This panel closes the sloping front of a coil winder's head, which holds mains parts, and carries the control board. Millimetres from the middle of the front's foot: u right, v up the slope, w outward.

- Seat to cover: 147.7 wide at the foot, 140.1 at the top, 182.5 high, top corners bevelled 6×4.4, flat from v 0.8.
- Seat's window: u ±59, v 20 to 162. M3 threads: (±66, 11), (±62, 171).
- Board, 110×116 centred at (0, 98), front at w -1: 3.2 holes at (±15, 46), (±47, 91.5), (±47, 151); solder tails along v 66.25.
- Twelve key stems in four columns, pitched 19×11.5 about (0, 91.5), end at w 8.5 and take 5 N through a 110×102×0.125 film centred at (0, 119).
- Digits show through 81×20 at (0, 134.5), behind 87×26×1.5 filters.
- Buttons, 6.5 across: u -30, 0, 30, v 54.5.
- Indoors, dusty; must resist fire; 2,000 a year.

A cover over mains parts must be slow to burn, so I mould it in flame-retardant polycarbonate, which needs no earth wire. The mould also forms every post, rib and rebate. The panel is a tray with 2.6 mm walls, painted silver.

- **Depth, 9 mm:** the film's bed lies at w 8.7, just clear of the key stems. The face stands 0.3 mm higher and shields the film's edge. The inside steps back equally, so the wall stays even.
- **Keys:** each has its own 13 x 9 mm well. Bars of about 2.5 mm between the rows carry the film.
- **Ribs:** six cross the panel. At 1.55 mm they are 0.6 of the wall, which limits sink marks. All bear on the seat beside the window; two flank the solder tails. Two, between keys and digits, reach deeper, to 0.3 mm from the board.
- **Posts:** six hold the board; four more take the panel's screws, whose heads are sunk.

CAD program (FreeCAD, mm):

```python
"""Front panel. A moulded tray with six cross ribs, painted silver, that carries the logic board on six posts."""

import math
import FreeCAD as App
import Part
from FreeCAD import Vector

SIDES = (-1, 1)
CLEAR = {3: 3.4, 4: 4.5, 5: 5.5, 6: 6.6}  # ISO 273 medium
BASE_H = 23
HEAD_W, SIDE_LEAN = 148, 1.2
FRONT_X, FRONT_Z, FRONT_LEAN, FRONT_H = 26.5, 30, 8.4, 182.5
BROW = (FRONT_X + FRONT_H * math.sin(math.radians(FRONT_LEAN)), FRONT_Z + FRONT_H * math.cos(math.radians(FRONT_LEAN)))
ROOF_W = 128
BEVEL = 36
PANEL_T, PANEL_EDGE = 9, 1
PANEL_FOOT = 1  # its lower edge clears the rounding at the seat's foot
PANEL_WALL, PANEL_ROOT, PANEL_SEAT_R, PANEL_POST_D, LOGIC_POST_D = 2.6, 0.65, 0.3, 7, 6
PANEL_RIB_T, PANEL_RIB_R = 1.55, 0.3
PANEL_SCREWS = [(side * u, v) for u, v in ((66, 11), (62, 171)) for side in SIDES]
PANEL_SEAT, PANEL_SINK_D = 6.5, 6.4
OVERLAY = (110, 102)
OVERLAY_V = 119
OVERLAY_R = 1.5
OVERLAY_SINK = 0.3
DISPLAY_W, DISPLAY_H, DISPLAY_V = 81, 20, 134.5
TENTHS_W = 14
FILTER_T, FILTER_LAP = 1.5, 3
COUNT_FILTER_W, TENTHS_FILTER_W, FILTER_H = DISPLAY_W - TENTHS_W + FILTER_LAP, TENTHS_W + FILTER_LAP, DISPLAY_H + 2 * FILTER_LAP
KEYPAD, KEYPAD_V = (19, 11.5, 4, 3), 91.5
KEY_PLACES = [((i - (KEYPAD[2] - 1) / 2) * KEYPAD[0], KEYPAD_V + (j - (KEYPAD[3] - 1) / 2) * KEYPAD[1])
              for i in range(KEYPAD[2]) for j in range(KEYPAD[3])]
KEY_WELL, KEY_SWITCH_H, KEY_PLAY = (13, 8.9, 1), 9.5, 0.2  # the film spans a well, just clear of its switch's stem
BUTTON_D = 6.5
BUTTONS = [(u, 54.5) for u in (-30, 0, 30)]
LOGIC = (110, 116)
PILOT = (2.3, 8.5)
LOGIC_POSTS = [(side * u, v) for u, v in ((15, 46), (47, 91.5), (47, 151)) for side in SIDES]
PANEL_INSIDE = PANEL_T - PANEL_WALL
OVERLAY_BED = PANEL_T - OVERLAY_SINK
BED_INSIDE = OVERLAY_BED - PANEL_WALL
LOGIC_TOP = OVERLAY_BED - KEY_PLAY - KEY_SWITCH_H
PANEL_RIBS = {0: (40, 63.5, 69, 157), LOGIC_TOP + 0.3: (114, 118.5)}


def half_width(z):
    return HEAD_W / 2 - (z - BASE_H) * math.tan(math.radians(SIDE_LEAN))


def panel_outline():
    """The head's front face: narrower at the top, with the roof's two bevels."""
    foot, top = half_width(FRONT_Z), half_width(BROW[1])
    drop = (top - ROOF_W / 2) * math.tan(math.radians(BEVEL))
    return [(-foot, PANEL_FOOT), (foot, PANEL_FOOT), (top, FRONT_H - drop), (ROOF_W / 2, FRONT_H), (-ROOF_W / 2, FRONT_H),
            (-top, FRONT_H - drop)]


def rectangle(width, height, u, v):
    """Corners of a rectangle centred on (u, v)."""
    return [(u - width / 2, v - height / 2), (u + width / 2, v - height / 2),
            (u + width / 2, v + height / 2), (u - width / 2, v + height / 2)]


def profile(points, z, inset=0, radius=0):
    """Wire at height z round a convex, anticlockwise polygon, moved inwards and with rounded corners."""
    corners = []
    for i, point in enumerate(points):
        at = Vector(point[0], point[1], z)
        last, following = points[i - 1], points[(i + 1) % len(points)]
        before = (at - Vector(last[0], last[1], z)).normalize()
        after = (Vector(following[0], following[1], z) - at).normalize()
        inwards = Vector(-before.y - after.y, before.x + after.x, 0) * (1 / (1 + before.dot(after)))
        corner = at + inwards * inset
        reach = radius * math.tan(before.getAngle(after) / 2)
        middle = corner + inwards * (radius * (1 - 1 / inwards.Length))
        corners.append((corner - before * reach, middle, corner + after * reach))
    if not radius:
        return Part.makePolygon([corner[1] for corner in corners] + [corners[0][1]])
    edges = []
    for i, (start, middle, end) in enumerate(corners):
        edges.append(Part.LineSegment(corners[i - 1][2], start).toShape())
        edges.append(Part.Arc(start, middle, end).toShape())
    return Part.Wire(edges)


def drafted(points, z, height, taper, inset=0, radius=0):
    """Prism from height z that narrows by the taper, in degrees."""
    run = abs(height) * math.tan(math.radians(taper))
    end_radius = radius - run if radius else 0
    return Part.makeLoft([profile(points, z, inset, radius), profile(points, z + height, inset + run, end_radius)], True, True)


def cones(places, z, r1, r2, height):
    return [Part.makeCone(r1, r2, height, Vector(u, v, z)) for u, v in places]


def level_edges(shape, z):
    """Edges that lie flat at height z."""
    return [e for e in shape.Edges if abs(e.BoundBox.ZMin - z) < 0.01 and abs(e.BoundBox.ZMax - z) < 0.01]


def rings(shape, places, z):
    """Circles at height z that are centred on the places."""
    return [e for e in level_edges(shape, z)
            if any(math.hypot(e.CenterOfMass.x - u, e.CenterOfMass.y - v) < 0.01 for u, v in places)]


panel = drafted(panel_outline(), 0, PANEL_T, 1)
panel = panel.makeChamfer(PANEL_EDGE, level_edges(panel, PANEL_T))
panel = panel.cut(drafted(panel_outline(), 0, PANEL_INSIDE, 1, PANEL_WALL, 2 * PANEL_ROOT))
panel = panel.makeFillet(PANEL_ROOT, level_edges(panel, PANEL_INSIDE))

# The inside steps back as far as the overlay is sunk
step = rectangle(OVERLAY[0] + PANEL_WALL, OVERLAY[1] + PANEL_WALL, 0, OVERLAY_V)
panel = panel.fuse(drafted(step, PANEL_INSIDE, -OVERLAY_SINK, 70)).removeSplitter()

for foot, places in PANEL_RIBS.items():
    ribs = [drafted(rectangle(2 * half_width(FRONT_Z + v) - PANEL_WALL, PANEL_RIB_T, 0, v), PANEL_INSIDE, foot - PANEL_INSIDE, 0.5)
            for v in places]
    panel = panel.fuse(ribs).removeSplitter()
    # The roots of the ribs, along the inside and up the side walls
    roots = [e for e in panel.Edges if e.CenterOfMass.z > 1
             and any(all(abs(p.Y - v) < PANEL_RIB_T / 2 + 0.01 for p in e.Vertexes) for v in places)]
    panel = panel.makeFillet(PANEL_RIB_R, roots)

panel = panel.cut([Part.makeBox(HEAD_W, FRONT_H, PANEL_T, Vector(side * (LOGIC[0] + HEAD_W) / 2 - HEAD_W / 2, 0, -PANEL_T))
                   for side in SIDES]).removeSplitter()

panel = panel.fuse(cones(PANEL_SCREWS, 0, PANEL_POST_D / 2 - 0.1, PANEL_POST_D / 2, PANEL_INSIDE + 1)).removeSplitter()
panel = panel.makeFillet(PANEL_ROOT, rings(panel, PANEL_SCREWS, PANEL_INSIDE))
panel = panel.cut(cones(PANEL_SCREWS, PANEL_SEAT, PANEL_SINK_D / 2 - 0.1, PANEL_SINK_D / 2, PANEL_T - PANEL_SEAT))
panel = panel.makeFillet(PANEL_SEAT_R, rings(panel, PANEL_SCREWS, PANEL_SEAT))
panel = panel.cut(cones(PANEL_SCREWS, 0, CLEAR[3] / 2, CLEAR[3] / 2 + 0.1, PANEL_SEAT))

panel = panel.fuse(cones(LOGIC_POSTS, LOGIC_TOP, LOGIC_POST_D / 2, LOGIC_POST_D / 2 + 0.15,
                         PANEL_INSIDE - LOGIC_TOP + 1)).removeSplitter()
panel = panel.makeFillet(PANEL_ROOT, rings(panel, LOGIC_POSTS, PANEL_INSIDE) + rings(panel, LOGIC_POSTS, BED_INSIDE))
panel = panel.cut(cones(LOGIC_POSTS, LOGIC_TOP, PILOT[0] / 2 + 0.05, PILOT[0] / 2 - 0.05, PILOT[1]))
panel = panel.makeFillet(PANEL_ROOT, rings(panel, LOGIC_POSTS, LOGIC_TOP + PILOT[1]))

panel = panel.cut(cones(BUTTONS, PANEL_INSIDE, BUTTON_D / 2 + 0.15, BUTTON_D / 2 + 0.2, PANEL_WALL))

# Bed of the overlay and rebate of the filters, each wider than its piece by the radius at its floor
for size, v, floor, draft in ((OVERLAY, OVERLAY_V, OVERLAY_BED, 40),
                              ((COUNT_FILTER_W + TENTHS_FILTER_W, FILTER_H), DISPLAY_V, OVERLAY_BED - FILTER_T, 1)):
    width, height = (side + 2 * PANEL_ROOT for side in size)
    panel = panel.cut(drafted(rectangle(width, height, 0, v), floor, PANEL_T - floor, -draft, radius=1))
    panel = panel.makeFillet(PANEL_ROOT, level_edges(panel, floor))

openings = [drafted(rectangle(DISPLAY_W, DISPLAY_H, 0, DISPLAY_V), BED_INSIDE, PANEL_WALL, -1, radius=OVERLAY_R)]
for u, v in KEY_PLACES:
    openings.append(drafted(rectangle(KEY_WELL[0], KEY_WELL[1], u, v), BED_INSIDE, PANEL_WALL, -1, radius=KEY_WELL[2]))
panel = panel.cut(openings).removeSplitter()

result = panel
Part.show(result)
```
